In a drawer that heats and cools sample tubes, this part takes the heat of two thermoelectric elements, 80 × 40 mm together on its top, to a sink of 86 × 75 mm under its rear, with the help of four 6 × 200 mm heat pipes; a cooling ramp gives it 5.1 kJ in 11 s. From the elements' centre, with ahead negative, the sink's middle is at 117.5 mm and its M3 screws at 107.5 and 137.5 mm, 34 mm to each side; M4 clamp screws of 420 N each are at ±26 mm and M3 board pillars at 66 and 96 mm, both 34 mm out, the deck cover's 2.9 mm screws at -38 and -68 mm, 38 mm out, and the front bracket's M3 screws at -80 mm, 32 mm out. A 1.5 mm probe enters at 135 mm, 16 mm left, and an M3 cable tie at 150 mm. The cover leaves 90 mm of width, and the sides of the drawer's carriage, which lap the bar's lowest 1.75 mm beside the sink, leave 86 mm; a hand may press with 100 N at -107 mm, and 3,600 are needed a year.

Aluminium alone is a poor path over this distance. The section is about 890 mm², so the 60 mm between elements and sink cost 0.06 × 100 / (200 × 0.00089) = 34 °C for every 100 W. The heat pipes carry the flow, and the bar spreads and stores it. At 0.58 kg it holds about 525 J/K, so a ramp warms it by 5,100 / 525 = 10 °C.

The section, 85 × 12 mm with four grooves, is the same along all 246 mm, so I extrude it in 6063-T6 and saw it. Both broad faces are then machined flat for the elements and the sink. The grooves are 6.1 mm wide and deep and open below, so pipes can be bedded in without standing proud. Screws lie outside or between them. The carriage's sides set the bar's width: at 86 mm it would have no clearance between them, and an extrusion can come out some 0.6 mm over. At 85 mm even the widest bar keeps 86 - 85.6 = 0.4 mm.

The bar also carries the drawer's front. A hand gives 100 × 187 = 18,700 N·mm at the sink's front edge, and the grooved section's modulus is about 1,600 mm³, so the stress is 12 MPa.

CAD program (CadQuery, mm):

```python
"""Spreader. The elements' centre is at y = 70 and the bar's top at z = 200; ahead is -y."""

import cadquery as cq

SIDES = (-1, 1)
SPREADER_W, SPREADER_T, SPREADER_Y, SPREADER_TOP = 85, 12, (-20, 226), 200  # the carriage's sides are 86 apart
PIPE_X = (-24, -8, 8, 24)
GROOVE = 6.1
SINK_Y = 187.5
BLOCK_Y = 70
SPREADER_LOW = SPREADER_TOP - SPREADER_T

SINK_PROBE = (-16, 205)
BLOCK_BOARD_SCREWS = [(x, 151 + y) for x in (-34, 34) for y in (-15, 15)]
SINK_SCREWS = [(s * 34, SINK_Y + d) for s in SIDES for d in (-10, 20)]
CLAMP_SCREWS = [(a * 68 / 2, BLOCK_Y + b * 52 / 2) for a in SIDES for b in SIDES]
COVER_SCREWS = [(s * 38, y) for s in SIDES for y in (2, 32)]  # all outside the housing when the drawer is open
ANGLE_SCREWS = [(s * 32, -10) for s in SIDES]
SADDLE_SCREW = (0, 220)  # for the cable tie, which is screwed down, as the drawer's moving cable pulls on it

LENGTH = SPREADER_Y[1] - SPREADER_Y[0]

# open grooves, in which the pipes are bedded in filled epoxy
grooves = (
    cq.Workplane("XZ", origin=(0, SPREADER_Y[1], SPREADER_LOW))
    .pushPoints([(x, 0) for x in PIPE_X])
    .slot2D(2 * GROOVE, GROOVE, 90)
    .extrude(LENGTH)
)

spreader = (
    cq.Workplane("XZ", origin=(0, SPREADER_Y[1], SPREADER_LOW + SPREADER_T / 2))
    .rect(SPREADER_W, SPREADER_T)
    .extrude(LENGTH)
    .cut(grooves)
    .faces(">Z")
    .workplane(origin=(0, 0, SPREADER_TOP))
    .pushPoints(SINK_SCREWS + COVER_SCREWS)
    .hole(3.4)
    .pushPoints(ANGLE_SCREWS + BLOCK_BOARD_SCREWS + [SADDLE_SCREW])
    .hole(3)
    .pushPoints(CLAMP_SCREWS)
    .hole(4)
    .pushPoints([SINK_PROBE])
    .hole(1.6, 4)
)

result = spreader
```
